- End of a robot's wrist, where grippers are bolted on. Heights are from the wrist's seam.
- Tool face at 45, to ISO 9409-1-50-4-M6: four M6 on Ø50, Ø6 dowel, Ø31.5 recess, Ø63 boss.
- Body below, Ø78: rim at 13, floor at 11.5 inside a Ø74 recess. Eight M2.5 threads on Ø69 from 22.5°, screws 25 long with 5 of grip; one Ø2.5 pin on Ø69 at 12°.
- A soft light ring round the joint, 2.75 high when squeezed, lit by eight lamps at 45° steps on the circuit board.
- The board, Ø61, and its leads need room up to 29.
- In the side: two M10 × 0.75 buttons with Ø13 rims, 2 high, and an M14 × 1 socket with a Ø15.2 rim, 1 high and chamfered 0.3, none proud.
- Load: 200 N at the tool face. IP54.
- Volume: 2,000 a year.

Nearly every surface is round and the tool face needs close fits, so I turn it from 6061-T6, then mill and drill it. Anodising protects it where grippers are changed.

A Ø62 hollow runs up to 32 and leaves 3 above the leads. That keeps 13 of metal under the tool face, and 6.5 under its recess. The M6 holes are drilled 10.2 deep, so they stay blind and let no water in.

The eight screws stand between the boss and the Ø78 outside, the only place where a gripper doesn't cover them. Their heads sink 7 deep, which suits the 25 mm screws. A Ø73.95 spigot centres the flange in the body and backs the light ring; eight windows in it, 5.6 × 4, pass the light.

Buttons and socket sit in flat-bottomed wells at 24.5, at 135°, 225° and 315°, midway between screws. Their rims end 0.7 below the surface at the middle, and don't stand proud at the sides. Their holes and those of the eight screws lead in past the light ring's seal, so sealant goes under the rims and the screw heads to hold IP54.

CAD program (build123d, mm):

```python
"""Tool flange."""

import math
from types import SimpleNamespace
from build123d import *

TOOL_FACE = 100  # from the axis of the joint before, 55 below the seam, to the tool face
PITCH = {2: 0.4, 2.5: 0.45, 3: 0.5, 4: 0.7, 6: 1, 10: 0.75, 12: 1, 14: 1}  # ISO metric; fine from M10
CLEARANCE_HOLE = {2: 2.4, 2.5: 2.9, 3: 3.4, 4: 4.5, 8: 9}
COUNTERBORE = {2: 4.2, 2.5: 5, 3: 6, 4: 7.5}
BUTTON_HEAD = {2.5: (4.7, 1.4, 1.5), 3: (5.7, 1.65, 2), 4: (7.6, 2.2, 2.5)}  # ISO 7380: head, height, key
LEAD_IN = 0.5  # chamfer on bores and spigots
EDGE = 0.3  # broken edge
SLIP = 0.05  # play of a pilot, off the spigot
PIN_PLAY = 0.1
JOINT_SIZES = dict(
    name=("Large", "Small"),
    # housing
    barrel=(116, 78),
    port_d=(115.6, 77.6),
    cross=(72, 55),  # seam to the port's axis
    port=(65, 47),  # axis to the port's face
    length=(134, 98),  # seam to the cap
    blend=(5, 5),
    wall=(4, 3.7),
    port_wall=(5, 4.5),
    port_plate=(12, 9),
    skirt_bore=(111.6, 72.6),
    shelf_t=(7, 4),  # inner flange that carries the drive
    shelf_pcd=(100, 63),
    shelf_n=(12, 8),
    shelf_angle=(24, 12.5),
    shelf_dowel=(4, 3),  # lets the drive into its housing one way only
    shelf_dowel_hole=(4.5, 3.2),  # drilled down beside the skirt, by a drill stout enough for that reach
    shelf_dowel_depth=(4.5, 7),  # blind in the large housing, to keep that drill short
    shelf_dowel_pcd=(101, 63),  # in the middle of the gear plate's rim
    shelf_dowel_length=(16, 12),
    shelf_dowel_angle=(136, 159),
    shelf_screw=(20, 12),
    shelf_notch=(10, 8),  # two of them let the leads of motor and brake through as the drive slides in
    lead_angle=(98, 80),
    # cap
    cap_t=(3.5, 3),
    cap_rim=(10, 8),
    cap_edge=(2, 1.5),
    cap_pcd=(106, 69),
    cap_screw=(8, 6),
    cap_stop=(5.6, 4.6),  # pads round the screws set the gasket's squeeze
    cap_boss=(9, 7),
    cap_boss_h=(12, 10),
    # face between a joint and the next link
    m=(4, 3),  # main screws
    m_small=(3, 2.5),  # screws of cap, brake and board
    face_pcd=(102, 64),
    face_n=(12, 8),
    face_grip=(7, 5),  # thread that the screws take up
    pilot=(86, 48),
    dowel_angle=(90, 80),
    dowel_length=(10, 8),
    dowel_in=(5.5, 4.5),
    # output flange and cable tube
    flange_t=(6, 4.5),
    register=(2.2, 1.6),  # height of the spigot that centres the reducer
    seam_seal=((110, 113, 3), (70, 74, 2.5)),
    hub=(50, 29),
    tube=(17, 10),
    tube_bore=(14.5, 8.5),
    # hat-type strain wave reducer, sizes 25 and 14
    gear_size=(25, 14),
    gear_od=(110, 70),
    gear_l=(34, 23.5),
    ring_l=(22, 15.5),  # brim and outer race
    brim=(3.3, 2.5),
    brim_bore=(90, 54),
    race=(86, 52),  # rollers' circle
    teeth_d=(63.5, 35.6),
    spline_od=(85, 50),
    spline_pcd=(77, 44),
    spline_screw=(12, 8),
    cam_l=(9, 7),
    cam_bore=(35, 16.5),
    cam_pcd=(42.5, 21.4),
    cam_m=(3, 2),
    cam_screw=(12, 8),
    cord=(1, 0.8),  # O-rings that keep the grease in, and their bores
    brim_ring=(92, 56),
    spline_ring=(67, 37),
    # gear plate
    plate_t=(7.5, 5.5),
    recess=(4, 3),  # depth of its two recesses
    seal=((50, 62, 5), (26, 34, 4)),
    key_hole=(5, 3.4),  # one for each output screw, up to the cap, so that a joint comes off whole
    key_angle=(8, 35),
    tie_m=(3, 2),  # screws that tie the motor housing to the gear plate
    tie_screw=(12, 8),
    tie_free=(4, 2),  # their threads start so far down in the plate, which leaves them a length to stretch
    tie_angle=(16, 24),
    # frameless motor and its housing
    stator=(85, 50),
    stack=(20, 10),
    end_turn=(6, 4),
    stator_rim=(2.2, 1.6),
    rotor=(56, 30),
    rotor_bore=(40, 22),
    magnet_over=(2, 1.5),
    rotor_ring=(3, 2),
    motor_od=(92, 56),
    motor_flange_t=(4.5, 3.5),
    end_wall=(3.5, 3),  # between the ribs
    end_rib=(7, 6),
    bearing=((30, 42, 7, 36), (15, 24, 5, 17.9)),  # bore, outside, width, outside of the inner ring
    rear_bearing=((30, 42, 7, 36), (20, 27, 4, 22.6)),
    tube_bearing=((17, 23, 4, 19.6), (10, 15, 4, 12.4)),
    spring_t=(1.5, 1.2),  # as fitted; free, it is twice as high
    groove_w=(0.8, 0.6),  # of the retaining rings that fix the rear bearing
    groove_depth=(0.5, 0.4),
    ring_wall=(2, 1.4),
    shaft_bore=(21.5, 11),
    tail_bore=(21.5, 13.5),
    tail=(29, 19),
    flats=(27, 17.5),
    # brake, encoders and board
    brake_od=(80, 55),
    brake_l=(14, 11),
    brake_pcd=(72, 49),
    brake_screw=(20, 16),
    brake_hub=(36, 24),
    brake_hub_l=(7, 5),
    motor_ring=(56, 42),
    motor_ring_bore=(46, 34),
    output_ring=(35, 30),
    output_track=(13.48, 11.24),  # radius between its master and its nonius track
    pillar=(14, 14),
    pillar_af=(5.5, 5),
    board_d=(92, 61),
    board_hole=(13.5, 9),
    rim_plug=(43, 27.5),  # axis to the mouths of the plugs at the rim
    centre_plug=(18, 12),
    clip_r=(50.5, 32.5),  # axis to the wires that run down to the port
    wire_bend=(7.5, 5.5),
    bundle=(4.4, 3.9),  # over the six wires of the bus
    bus_wire=(2.2, 1.5),
    phase_wire=(1.8, 1.3),
    lead_hole=(7, 5),
    lead_bush=(5.8, 4.2),  # its bore
)
GASKET_SET = 0.65
TIE_SUNK = 0.3  # the tie screws' heads lie below the face that seats on the shelf
LAND = 1.5
TUBE_BEARING_SUNK = 5  # below the end of the rotor shaft, clear of the set screw
SENSOR_GAP = 1.4
RING_T = 2
RING_HUB = 4.5
RING_LIP = 1
BUS_PLUG = SimpleNamespace(w=14, h=6, l=12, power=(-4.5, -1.2), signal=((2.2, 1.1), (2.2, -1.1), (4.4, 1.1), (4.4, -1.1)))
WRIST_PLUG = SimpleNamespace(w=8.5, h=6, l=10, power=(), signal=((-2.2, 1.1), (-2.2, -1.1), (0, 1.1), (0, -1.1), (2.2, 1.1), (2.2, -1.1)))


def joint(column):
    """One size of joint, with the levels of its stack from the seam to the board."""
    s = SimpleNamespace(**{key: pair[column] for key, pair in JOINT_SIZES.items()})
    s.room = s.barrel - 2 * s.wall
    s.face_angle = 180 / s.face_n
    s.centre_connector = WRIST_PLUG if column else BUS_PLUG
    s.face_screw = s.flange_t + s.ring_l + s.face_grip
    s.z_ring = s.flange_t + s.ring_l
    s.z_spline = s.flange_t + s.gear_l
    s.z_cam = s.z_spline - s.cam_l
    s.z_front = s.z_cam - 1 - s.bearing[2]  # front bearing
    s.z_spring = s.z_front - s.spring_t
    s.z_tube = s.flange_t / 2 + 1
    s.z_relief = s.z_spline + LEAD_IN  # under the gear plate's rim the output screws have room to back out
    s.z_floor = s.z_spline + s.plate_t
    s.z_plate = s.z_floor + s.recess
    s.z_shelf = s.z_plate + s.motor_flange_t
    s.tie_counterbore = s.tie_m + TIE_SUNK
    s.z_stack = s.z_floor + 1 + s.end_turn
    s.z_rotor = s.z_stack - s.magnet_over
    s.z_rotor_end = s.z_stack + s.stack + s.magnet_over
    s.z_leads = s.z_stack + s.stack + (s.end_turn + 1.5) / 2
    s.z_roof = s.z_stack + s.stack + s.end_turn + 1.5
    s.z_rear = s.z_roof + LAND + s.groove_w  # rear bearing
    s.z_lip = s.z_rear + s.rear_bearing[2]
    s.z_brake = s.z_lip + LAND
    s.z_hub = s.z_brake + 0.5
    s.z_pillar = s.z_brake + s.brake_l
    s.z_board = s.z_pillar + s.pillar
    s.z_rings = s.z_board - SENSOR_GAP
    s.z_ring_hub = s.z_rings - RING_T - RING_HUB
    s.z_tail = s.z_ring_hub - 0.5 - RING_LIP
    s.z_tube_bearing = s.z_tail - TUBE_BEARING_SUNK - s.tube_bearing[2]
    s.z_cap = s.length + GASKET_SET
    s.cap_seat = s.cap_t - BUTTON_HEAD[s.m_small][1] - 0.1
    return s


SMALL = joint(1)
TOOL_L = TOOL_FACE - SMALL.cross
TOOL_BODY_L, LIGHT_RING_L, TOOL_BOSS_H = 13, 2.75, 6.5
TOOL_BOSS, TOOL_RECESS, TOOL_RECESS_DEPTH = 63, 31.5, 6.5  # ISO 9409-1-50-4-M6
TOOL_PCD, TOOL_HOLES, TOOL_M, TOOL_THREAD = 50, 4, 6, 8  # ISO 9409-1-50-4-M6
TOOL_DOWEL_D, TOOL_DOWEL_DEPTH, TOOL_DOWEL_ANGLE = 6, 7, 135  # ISO 9409-1-50-4-M6
TOOL_SCREW_PCD, TOOL_SCREWS, TOOL_SCREW_M, TOOL_SCREW_L, TOOL_SCREW_GRIP, TOOL_SCREW_ANGLE = 69, 8, 2.5, 25, 5, 22.5
TOOL_FLOOR, TOOL_SPIGOT, TOOL_ROOM, TOOL_ROOF, WINDOW_W, WINDOW_H = 11.5, 74, 62, 32, 5.6, 4
TOOL_PIN_D, TOOL_PIN_L, TOOL_PIN_ANGLE = 2.5, 6, 12  # clocks the flange on the body
BUTTON_ANGLES, SOCKET_ANGLE, FITTING_Z = (135, 225), 315, 24.5
BUTTON_M = 10
BUTTON_WELL = 13.5
BUTTON_SEAT = 36.3
SOCKET_M = 14
SOCKET_WELL = 15.5
SOCKET_SEAT = 37.3
SOCKET_L = 9
TOOL_SHOULDER = TOOL_L - TOOL_BOSS_H
TOOL_SCREW_Z = TOOL_FLOOR - TOOL_SCREW_GRIP + TOOL_SCREW_L
UP = (Align.CENTER, Align.CENTER, Align.MIN)
DOWN = (Align.CENTER, Align.CENTER, Align.MAX)
FLIP = Rot(180, 0, 0)


def chamfered(corners):
    """Points (r, z) of a half section from its corners (r, z) or (r, z, chamfer)."""
    points = []
    for k, (r, z, *size) in enumerate(corners):
        for near in (corners[k - 1], corners[(k + 1) % len(corners)]) if size else ():
            share = size[0] / math.dist((r, z), near[:2])
            points.append((r + (near[0] - r) * share, z + (near[1] - z) * share))
        if not size:
            points.append((r, z))
    return points


def half_section(corners):
    return Plane.XZ * Face(Wire.make_polygon([(r, z, 0) for r, z in chamfered(corners)]))


def polar(r, angle):
    return r * math.cos(math.radians(angle)), r * math.sin(math.radians(angle))


def circle_of(pcd, count, start=0, z=0):
    """Places on a bolt circle."""
    return [Pos(*polar(pcd / 2, start + 360 * k / count), z) for k in range(count)]


def radial(r, angle, z):
    """A place on a cylinder, with its z pointing outward."""
    return Rot(0, 0, angle) * Pos(r, 0, z) * Rot(0, 90, 0)


def thread_depth(m, grip):
    return round(grip + 1.6 * PITCH[m], 1)


def drill_depth(m, grip):
    return round(grip + 3.2 * PITCH[m], 1)


def drill(places, d, depth):
    with Locations(*places):
        Cylinder(d / 2, depth, align=DOWN, mode=Mode.SUBTRACT)


def tap(places, m, grip):
    """Blind tapped holes for screws that go in by grip."""
    drill(places, m, thread_depth(m, grip))
    drill(places, m - PITCH[m], drill_depth(m, grip))


def tool_screws(z):
    return circle_of(TOOL_SCREW_PCD, TOOL_SCREWS, TOOL_SCREW_ANGLE, z)


def tool_pin_place(z):
    return Pos(*polar(TOOL_SCREW_PCD / 2, TOOL_PIN_ANGLE), z)


def tool_flange_section():
    spigot, outside, boss, z_ring = (TOOL_SPIGOT - SLIP) / 2, SMALL.barrel / 2, (TOOL_BOSS - 0.02) / 2, TOOL_BODY_L + LIGHT_RING_L
    return [(0, TOOL_ROOF), (TOOL_ROOM / 2, TOOL_ROOF), (TOOL_ROOM / 2, TOOL_FLOOR, EDGE), (spigot, TOOL_FLOOR, LEAD_IN), (spigot, z_ring), (outside, z_ring), (outside, TOOL_SHOULDER, LEAD_IN),
            (boss, TOOL_SHOULDER), (boss, TOOL_L, LEAD_IN), (TOOL_RECESS / 2, TOOL_L, LEAD_IN), (TOOL_RECESS / 2, TOOL_L - TOOL_RECESS_DEPTH), (0, TOOL_L - TOOL_RECESS_DEPTH)]


def button_places(r):
    return [radial(r, angle, FITTING_Z) for angle in BUTTON_ANGLES]


def socket_place(r):
    return radial(r, SOCKET_ANGLE, FITTING_Z)


with BuildPart() as flange:
    revolve(half_section(tool_flange_section()), Axis.Z)
    tap(circle_of(TOOL_PCD, TOOL_HOLES, 0, TOOL_L), TOOL_M, TOOL_THREAD - 1)
    drill([Pos(*polar(TOOL_PCD / 2, TOOL_DOWEL_ANGLE), TOOL_L)], TOOL_DOWEL_D, TOOL_DOWEL_DEPTH)
    drill(tool_screws(TOOL_SHOULDER), COUNTERBORE[TOOL_SCREW_M], TOOL_SHOULDER - TOOL_SCREW_Z)
    drill(tool_screws(TOOL_SHOULDER), CLEARANCE_HOLE[TOOL_SCREW_M], TOOL_L)
    with Locations((0, 0, TOOL_FLOOR)):  # windows let the lamps shine into the light ring
        with PolarLocations((TOOL_ROOM + TOOL_SPIGOT) / 4, TOOL_SCREWS):
            Box(10, WINDOW_W, WINDOW_H, align=UP, mode=Mode.SUBTRACT)
    drill([tool_pin_place(TOOL_FLOOR) * FLIP], TOOL_PIN_D + PIN_PLAY, TOOL_PIN_L / 2 + 1)
    drill(button_places(SMALL.barrel / 2), BUTTON_WELL, SMALL.barrel / 2 - BUTTON_SEAT)
    drill(button_places(BUTTON_SEAT), BUTTON_M, 8)
    drill([socket_place(SMALL.barrel / 2)], SOCKET_WELL, SMALL.barrel / 2 - SOCKET_SEAT)
    drill([socket_place(SOCKET_SEAT)], SOCKET_M, SOCKET_L)

result = flange.part
```
